Please design the top of an outrunner's rotor, which joins magnet ring, shaft and propeller. Heights are from the arm's top face, on the shaft axis.

- Steel ring: bore 31.2, outside 33.2, top edge at 14.4 mm; it is bonded to you.
- Fourteen magnets inside the ring, 4.8 mm wide, tops at 13 mm. They must be evenly spaced while their glue sets.
- Shaft: a 6.025 mm seat from a collar face at 14.4 mm up to 20 mm.
- Propeller: stands at 21 mm, hub 13.2 mm across. A rough moulding mark surrounds its bore, out to 8 mm across.
- Stator, which stands still: 28 mm across up to 13 mm; its coils reach 14.7 mm high and 12.8 mm out.

Torque is 0.33 N m, speed up to 28,900 rpm. Hot air must leave the coils. 60,000 a year.

At 28,900 rpm the piece must be light and true, so it is turned from 7075-T6 bar. Slots and fingers are milled, and it is anodised.

A spigot of 31.16 mm enters the ring with 0.02 mm of glue all round. Its lowest 2 mm is cut into fourteen fingers with gaps of 4.85 mm; these space the magnets, so no separate jig is needed. The fingers pass the stator with 0.4 mm to spare.

The hub has a 6.00 mm bore for the press fit and stands on the shaft's collar. The top is closed and 1 mm thick, with its underside 4.6 mm above the coils. Six slots, 11.5 x 3.2 mm, open through the bevelled shoulder and let hot air out sideways.

The propeller's seat is a raised face, 12 mm across. A countersink 1.5 mm deep, 9 mm across at the top, makes room for the moulding mark. One of 1 mm, 8 mm across, would have no depth left at 8 mm, where the mark ends, so the mark's edge could still tilt the propeller; the larger one gives that edge 0.5 mm of room.

CAD program (CadQuery, mm):

```python
"""Rotor bell."""

import cadquery as cq

MOTOR_D = 33.2
BEARING_W = 4
BEARING_H = (1.7, 9.4)
GLUE_LINE = 0.02
TUBE_H = BEARING_H[1] + BEARING_W
POLES = 14
MAGNET_W = 4.8
RING_BORE = 31.2
RING_H = 5.4
RING_L = 9
RING_TOP = RING_H + RING_L
SPIGOT_L, BELL_BORE = 1.4, 28.8
FINGER_L, MAGNET_PLAY = 2, 0.05  # fingers on the spigot space the magnets
BELL_SKIRT, BELL_BEVEL_H, BELL_TOP_D, BELL_TOP_H, BELL_SEAT_D, BELL_H = 15.2, 19.9, 30.8, 20.3, 12, 21
BELL_CEILING, BELL_HUB_D = 19.3, 9.5
BELL_SINK = 1.5  # a countersink in the propeller's seat, wider than the moulding mark round the propeller's bore
VENTS, VENT_H, VENT_L, VENT_W, VENT_FLOOR = 6, 17.5, 11.5, 3.2, 12.8
COLLAR_T = 1
BELL_BORE_D = 6
COLLAR_TOP = TUBE_H + COLLAR_T
LEAD_IN = 0.3


def spin(profile):
    """The solid of (radius, z) points turned about z."""
    return cq.Workplane("XZ").polyline(profile).close().revolve(360, (0, 0, 0), (0, 1, 0))


BELL_OUTSIDE = [(MOTOR_D / 2, RING_TOP), (MOTOR_D / 2, BELL_SKIRT), (BELL_TOP_D / 2, BELL_BEVEL_H), (BELL_TOP_D / 2 - 0.6, BELL_TOP_H), (BELL_SEAT_D / 2 + 0.7, BELL_TOP_H),
                (BELL_SEAT_D / 2, BELL_H)]
SPIGOT_D = RING_BORE - 2 * GLUE_LINE

bore, low = BELL_BORE_D / 2, RING_TOP - SPIGOT_L - FINGER_L
bell = spin([(bore + LEAD_IN, COLLAR_TOP), (BELL_HUB_D / 2, COLLAR_TOP), (BELL_HUB_D / 2, BELL_CEILING), (BELL_BORE / 2, BELL_CEILING), (BELL_BORE / 2, low),
             (SPIGOT_D / 2 - LEAD_IN, low), (SPIGOT_D / 2, low + LEAD_IN), (SPIGOT_D / 2, RING_TOP), *BELL_OUTSIDE, (bore + BELL_SINK, BELL_H), (bore, BELL_H - BELL_SINK),
             (bore, COLLAR_TOP + LEAD_IN)])

magnets = (
    cq.Workplane("XY", origin=(0, 0, low))
    .polarArray(SPIGOT_D / 2, 0, 360, POLES)
    .rect(4, MAGNET_W + MAGNET_PLAY)
    .extrude(FINGER_L)
)
bell = bell.cut(magnets)

vent = cq.Workplane("YZ", origin=(VENT_FLOOR, 0, VENT_H)).slot2D(VENT_L, VENT_W).extrude(MOTOR_D / 2)
for k in range(VENTS):
    bell = bell.cut(vent.rotate((0, 0, 0), (0, 0, 1), 360 * k / VENTS))

result = bell
```
